This plate is the top of a slab lifter's hanger: the crane's hook goes through it. The hooks pass through a 40 mm ring.

Measure from the tops of the two legs, their front faces and the lifter's middle. Each leg top is 25 mm deep and runs from 125 to 165 mm out. The plate stands on them, flush with their fronts. The hook must pull 66 mm behind those fronts. The leg tops are 726 mm above the slab, and slab to hook eye must stay under 1 m.

Four cylinder lugs, 49 and 89 mm out on each side, are fixed to the plate's front and lower edge, and each pushes up with as much as 3.1 kN. Two ribs stand behind the plate, 137 mm out. Between them runs a bar 10 mm deep and 20 mm high, its top 50 mm up and its front 49 mm behind the legs' fronts.

The hook carries 1,000 kg of stone and the 124 kg lifter, 11 kN, outdoors and wet. Yearly need: 300.

The hook pulls well behind the legs, so the plate is cranked: 21 mm upright, back through 72 degrees, 26 mm of slope, then upright again. The straight foot gives the cylinder lugs a flat face. The upper bend lies on the bar, which passes the hook's pull to the ribs.

It is laser-cut from 9.53 mm S355 and folded on a brake. Both bends have the same inside radius of 22 mm. The lower edge is 330 mm wide to cover both legs, and the plate narrows to 222 mm where the crown begins.

The eye is egg-shaped, 52 mm wide and 62 mm high, so a hook that passes a 40 mm ring goes in freely. Above it are 14 mm of steel: 11,000 N / (2 × 14 × 9.53 mm²) = 41 N/mm² in shear. The eye's top is about 866 mm above the slab. Its lower end dips 2 mm into the upper bend, so it is milled after folding. Three 20 mm slots cross the lower bend.

The part in build123d (millimetres):

```python
"""Head plate. z = 0 is at the leg tops; y points back, and y = 0 is the foot's back face, 9.53 behind the legs' fronts."""

from math import acos, atan2, cos, degrees, hypot, radians, sin
from build123d import *

PLATE_10 = 9.53
LEFT = (-1, 0, 0)
HEAD_BEND = 72
HEAD_SHOULDER = 22
HEAD_BEND_R = 22  # the upper bend is as round as the lower
HEAD_FLANGE, HEAD_SLOPE, HEAD_CROWN, HEAD_TOP_R = 21, 26, 74, 70
HEAD_HALF = (165, 163, 152, 145, 142, 111)  # half widths at the lower edge, at both ends of the lower bend, and at the start, shoulder and end of the upper
HEAD_SLOTS, HEAD_SLOT_W, HEAD_SLOT_RUN = (-120, 0, 120), 20, 6
EYE_R, EYE_LOW_R, EYE_HEIGHT, EYE_WEB = 26, 21, 62, 14


def polar(r, angle):
    return r * cos(radians(angle)), r * sin(radians(angle))


def prism(corners, z0, z1, mode=Mode.ADD, plane=Plane.XY):
    with BuildSketch(plane.offset(z0)) as outline:
        Polygon(*corners, align=None)
    extrude(outline.sketch, z1 - z0, dir=plane.z_dir, mode=mode)


def tangent(point, centre, r, side):
    """Where a line from point touches a circle; side 1 lies anticlockwise from the point."""
    dx, dy = point[0] - centre[0], point[1] - centre[1]
    angle = atan2(dy, dx) + side * acos(r / hypot(dx, dy))
    return centre[0] + r * cos(angle), centre[1] + r * sin(angle)


def crown_outline():
    x, y = tangent((HEAD_HALF[-1], 0), (0, HEAD_CROWN - HEAD_TOP_R), HEAD_TOP_R, 1)
    with BuildSketch() as outline:
        with BuildLine():
            Polyline((-x, y), (-HEAD_HALF[-1], 0), (HEAD_HALF[-1], 0), (x, y))
            ThreePointArc((x, y), (0, HEAD_CROWN), (-x, y))
        make_face()
    return outline.sketch


def eye_outline():
    top = HEAD_CROWN - EYE_WEB
    taper = 90 - degrees(acos((EYE_R - EYE_LOW_R) / (EYE_HEIGHT - EYE_R - EYE_LOW_R)))
    upper = Vector(0, top - EYE_R) + Vector(polar(EYE_R, -taper))
    lower = Vector(0, top - EYE_HEIGHT + EYE_LOW_R) + Vector(polar(EYE_LOW_R, -taper))
    with BuildSketch() as outline:
        with BuildLine():
            ThreePointArc(upper, (0, top), (-upper.X, upper.Y))
            Line((-upper.X, upper.Y), (-lower.X, lower.Y))
            ThreePointArc((-lower.X, lower.Y), (0, top - EYE_HEIGHT), lower)
            Line(lower, upper)
        make_face()
    return outline.sketch


t, mid_r, steps = PLATE_10, HEAD_BEND_R + PLATE_10 / 2, 4

def bent(place, angle):
    r = mid_r if angle < 0 else -mid_r
    return place * Pos(0, r, 0) * Rot(angle, 0, 0) * Pos(0, -r, 0)

def face(place):
    return Plane(place * Plane.XZ.location)

flange = Pos(0, -t / 2, 0)
knee = flange * Pos(0, 0, HEAD_FLANGE)
slope = bent(knee, -HEAD_BEND)
crease = slope * Pos(0, 0, HEAD_SLOPE)
shoulder, crown = bent(crease, HEAD_SHOULDER), bent(crease, HEAD_BEND)
with BuildPart() as p:
    for place, (a, b), length in ((flange, HEAD_HALF[0:2], HEAD_FLANGE), (slope, HEAD_HALF[2:4], HEAD_SLOPE)):
        prism([(-a, 0), (a, 0), (b, length), (-b, length)], -t / 2, t / 2, plane=face(place))
    for place, (a, b), angle in ((knee, HEAD_HALF[1:3], -HEAD_BEND), (crease, HEAD_HALF[3:5], HEAD_SHOULDER),
                                 (shoulder, HEAD_HALF[4:6], HEAD_BEND - HEAD_SHOULDER)):
        for k in range(steps + 1):
            with BuildSketch(Plane(bent(place, angle * k / steps))):
                Rectangle(2 * (a + (b - a) * k / steps), t)
        loft()
    extrude(face(crown) * crown_outline(), t / 2, both=True)
    extrude(face(crown) * eye_outline(), t, both=True, mode=Mode.SUBTRACT)
    for x in HEAD_SLOTS:  # they run right through the lower bend
        with BuildSketch(Plane(knee * Pos(x, 0, 0))):
            Rectangle(HEAD_SLOT_W, 2 * t)
        revolve(axis=Axis((0, HEAD_BEND_R, HEAD_FLANGE), LEFT), revolution_arc=HEAD_BEND, mode=Mode.SUBTRACT)
        with BuildSketch(*(face(place * Pos(x, 0, HEAD_SLOT_RUN / 2)) for place in (knee, slope))):
            SlotCenterToCenter(HEAD_SLOT_RUN, HEAD_SLOT_W, rotation=90)
        extrude(amount=t, both=True, mode=Mode.SUBTRACT)

result = p.part
```
